At the end of each arm our soccer robot needs a hand. It grips nothing; it pushes, and touches the floor first when an arm comes down.

Measure along the arm from the shoulder joint. The arm is a flat plate that tapers to 22 mm wide at its tip, at 428 mm. The hand sits on the plate's outer face. The forearm's padding ends at 380 mm, where it is 78 mm wide and stands 48 mm above that face; the hand should look slimmer than this. The drives are off in a fall, so only the arm's own 0.23 kg comes down, from up to 0.8 m: 1.8 J. Two a year are needed.

With nothing to grip, the hand can be one rounded block of foam with a flat back for gluing to the plate. I rout it from block, which suits two pieces.

It starts at 380 mm, against the forearm's end, and runs to 442 mm. The last 14 mm stand past the plate, so that foam and not a metal edge meets the floor first. At 46 mm wide and 37 mm high it covers the plate's width and is clearly slimmer than the forearm. The end is drawn in and rounded.

Foam that crushes at 0.2 MPa, landed on half of the 46 × 48 mm that lie over the plate, gives about 220 N. The 1.8 J then take 8 mm of crush out of 37, so it can stay solid and simple. Its inner side is bare plate, which I accept because it faces the robot's body. The shoulder swings the arm only forward and back, so it also lands on the hand's narrow sides. Half of the 48 × 37 mm beside the plate gives about 180 N and 10 mm of crush; the foam stands 11 mm past the plate's edge, which is just enough.

A landing on the tip decides how far the hand stands past the plate. Even its full 46 × 37 mm section would give only 340 N, so 4 mm of foam there would take 1.4 J at most, and then the metal edge would strike the floor. With 14 mm, the drawn-in end gives about 220 N on average, and takes the 1.8 J in about 8 mm of crush.

The part in build123d (millimetres):

```python
"""Hand pad."""

import math
from bisect import bisect
from itertools import accumulate
from build123d import *

HAND_FROM = 380
# The end stands 14 past the arm's plate, to take a fall on the tip
HAND_ROWS = [(HAND_FROM, 23, 37, 3.5), (425, 23, 37, 3.5), (436, 21, 34, 3.2), (442, 15, 25, 3)]
BOTH = (1, -1)


def arch(x, y0, y1, depth, n):
    """Half a superellipse across X, from y1 over the depth to y0. n: 2 an ellipse, 6 nearly square."""
    y, half = (y0 + y1) / 2, (y1 - y0) / 2
    turns = [k * math.pi / 400 for k in range(401)]
    fine = [Vector(x, y + half * math.copysign(abs(math.cos(t)) ** (2 / n), math.cos(t)), depth * math.sin(t) ** (2 / n) if 0 < k < 400 else 0) for k, t in enumerate(turns)]
    run = [0, *accumulate((b - a).length for a, b in zip(fine, fine[1:]))]
    spots = [(bisect(run, s := run[-1] * k / 16) - 1, s) for k in range(1, 16)]
    points = [fine[0], *(fine[i] + (fine[i + 1] - fine[i]) * ((s - run[i]) / (run[i + 1] - run[i])) for i, s in spots), fine[-1]]
    ways = [Vector(0, 0, math.copysign(run[-1] / 16, e * depth)) for e in BOTH]
    return Edge.make_spline(points, ways, parameters=list(range(17)), scale=False)


def even(rows, count=26):
    """Rows at even steps, on curves that pass through the given ones and never overshoot them."""
    steps = [math.hypot(b[0] - a[0], max(abs(v - u) for u, v in zip(a[1:-1], b[1:-1]))) for a, b in zip(rows, rows[1:])]
    rates = [[(v - u) / h for u, v in zip(a, b)] for a, b, h in zip(rows, rows[1:], steps)]
    inner = [[2 * p * q / (p + q) if p * q > 0 else 0 for p, q in zip(a, b)] for a, b in zip(rates, rates[1:])]
    first, last = ([2 * rate - slope for rate, slope in zip(rates[k], inner[k])] for k in (0, -1))
    slopes = [first, *inner, last]
    out = []
    for i in range(count):
        s, k = i * sum(steps) / (count - 1), 0
        while k < len(steps) - 1 and s > steps[k]:
            s, k = s - steps[k], k + 1
        t, h = s / steps[k], steps[k]
        out.append([(1 + 2 * t) * (1 - t) ** 2 * a + t * (1 - t) ** 2 * h * p + t * t * (3 - 2 * t) * b + t * t * (t - 1) * h * q for a, b, p, q in zip(rows[k], rows[k + 1], slopes[k], slopes[k + 1])])
    return out


def half_body(rows, skirt=0):
    """A smooth solid along X through rows (x, y0, y1, depth, n). Its flat back lies on z = 0, or a skirt's height lower."""
    sections = []
    for x, y0, y1, depth, n in even(rows):
        back = [(x, y0, 0), *([(x, y0, -skirt), (x, y1, -skirt)] if skirt else []), (x, y1, 0)]
        sections.append(Wire([arch(x, y0, y1, depth, n), *(Edge.make_line(a, b) for a, b in zip(back, back[1:]))]))
    return Solid.make_loft(sections)


def centred(rows):
    return [(x, -w, w, depth, n) for x, w, depth, n in rows]


with BuildPart() as pad:
    add(half_body(centred(HAND_ROWS)))

result = pad.part
```
